Two small rollers keep a ball robot from dropping out of its toy cart. Each needs a holder inside a side lobe of the cart. Sizes in mm, x from the cart's middle plane, z from the floor.
- Roller: 8 across, 3.2 wide, centre at x 34.3, z 12.2; its axis leans outward by 20° toward the top.
- Its steel pin comes from below along that axis. The stem is 2.0 x 6, knurled to 2.1, and its shoulder must stop 1.8 above the roller's centre.
- Lobe: ABS, with an upright seat at x 40.2, leaning 0.5° inward toward the top, 6.6 wide, from z 15 up. Two guides stand 5.3 apart on it, and a rib crosses above z 27.
- Ball: radius 36.5, centre at x 0, z 36.5. Only the roller may touch it.
- As the ball clicks in, it pushes the roller outward with about 8 N.
- 100,000 a year.

The roller's axis leans and the seat is upright, so the piece joins a slanted boss to an upright tongue. Moulding it apart from the lobe keeps that slanted hole out of the large tool.

It is ABS like the lobe, so cement fuses the two. The tongue is 5 mm wide, fits between the guides and butts against the rib at z 27, which sets its height without a jig. The joint is about 10 mm tall. The push acts 9.8 mm below its middle: 8 x 9.8/(5 x 10²/6) = 0.9 MPa, low for a cemented joint.

The boss measures 4.4 x 5 mm round a 1.99 mm hole, which leaves about 1.2 mm of wall for the knurl to bite. The hole is 6.4 mm deep, so the pin stops on its shoulder and not on its point. The boss stays about 1.9 mm off the ball, more than the roller does.

The part in OpenSCAD (millimetres):

```openscad
// Roller bracket. A boss for the roller's pin, along z, and a tongue that is cemented to the seat in the lobe.
//
// The origin is the roller's centre, and z runs up its leaning axis; on_cart() brings the cart's x and z into this frame.

$fn = 96;

RIB_DRAFT = 0.5;
SIDE_RIB_Z = 27;
LOBE_SEAT_X = 40.2;
LOBE_SEAT_Z = 15;
STEM_D = 2;
STEM_L = 6;
PIN_GRIP = 0.01;
END_FLOAT = 0.4;
ROLLER_W = 3.2;
ROLLER_X = 34.3;
ROLLER_Z = 12.2;
ROLLER_TILT = 20;
BRACKET_W = 5;
BRACKET_BOSS = 4.4;
BRACKET_TONGUE = 1.6;
BRACKET_FOOT = (ROLLER_W + END_FLOAT) / 2;

function xy(p) = [p[0], p[1]];
function unit(v) = v / norm(v);

// The arc that rounds corner p, between its neighbours a and b.
function arc(a, p, b, r) =
    let (
        u = unit(a - p),
        v = unit(b - p),
        h = acos(u * v) / 2,
        centre = p + unit(u + v) * r / sin(h),
        start = p + u * r / tan(h) - centre,
        from = atan2(start[1], start[0]),
        sweep = -sign(cross(u, v)) * (180 - 2 * h),
        steps = ceil($fn / 4)
    )
    [for (i = [0 : steps]) centre + r * [cos(from + sweep * i / steps), sin(from + sweep * i / steps)]];

// A face through points [u, v] or [u, v, corner radius].
module outline(points) {
    n = len(points);
    polygon([
        for (i = [0 : n - 1])
            let (p = points[i])
            each len(p) > 2
                ? arc(xy(points[(i + n - 1) % n]), xy(p), xy(points[(i + 1) % n]), p[2])
                : [p]
    ]);
}

// The seat of a pin's stem, down from z = 0. Its mouth is only broken, to leave the shoulder a face; the pin's point leads in.
module pin_hole() {
    r = (STEM_D - PIN_GRIP) / 2;
    depth = STEM_L + 0.4;
    rotate_extrude()
        polygon([[0, -depth], [r, -depth], [r, -0.1], [r + 0.1, 0], [r + 0.1, 0.5], [0, 0.5]]);
}

module bracket_hole() {
    translate([0, 0, BRACKET_FOOT])
        rotate([180, 0, 0])
            pin_hole();
}

// The roller in the +x lobe has an axis that leans outward.
function on_cart(x, z) =
    let (dx = x - ROLLER_X, dz = z - ROLLER_Z)
    [dx * cos(ROLLER_TILT) - dz * sin(ROLLER_TILT),
     dx * sin(ROLLER_TILT) + dz * cos(ROLLER_TILT)];

half = BRACKET_BOSS / 2;
top = BRACKET_FOOT + STEM_L + 1.5;
back = LOBE_SEAT_X - 0.03;
lean = (SIDE_RIB_Z - LOBE_SEAT_Z) * tan(RIB_DRAFT);
tongue = [
    concat(on_cart(back, LOBE_SEAT_Z + 2), [1]),
    on_cart(back - lean, SIDE_RIB_Z),
    on_cart(back - BRACKET_TONGUE, SIDE_RIB_Z),
    concat(on_cart(back - BRACKET_TONGUE - 0.2, ROLLER_Z + top * cos(ROLLER_TILT) - 0.3), [0.5])
];

module bracket() {
    difference() {
        rotate([90, 0, 0])
            linear_extrude(BRACKET_W, center = true)
                outline(concat(
                    [[-half, BRACKET_FOOT], [half, BRACKET_FOOT]],
                    tongue,
                    [[-half, top, 0.8]]
                ));
        bracket_hole();
    }
}

bracket();
```
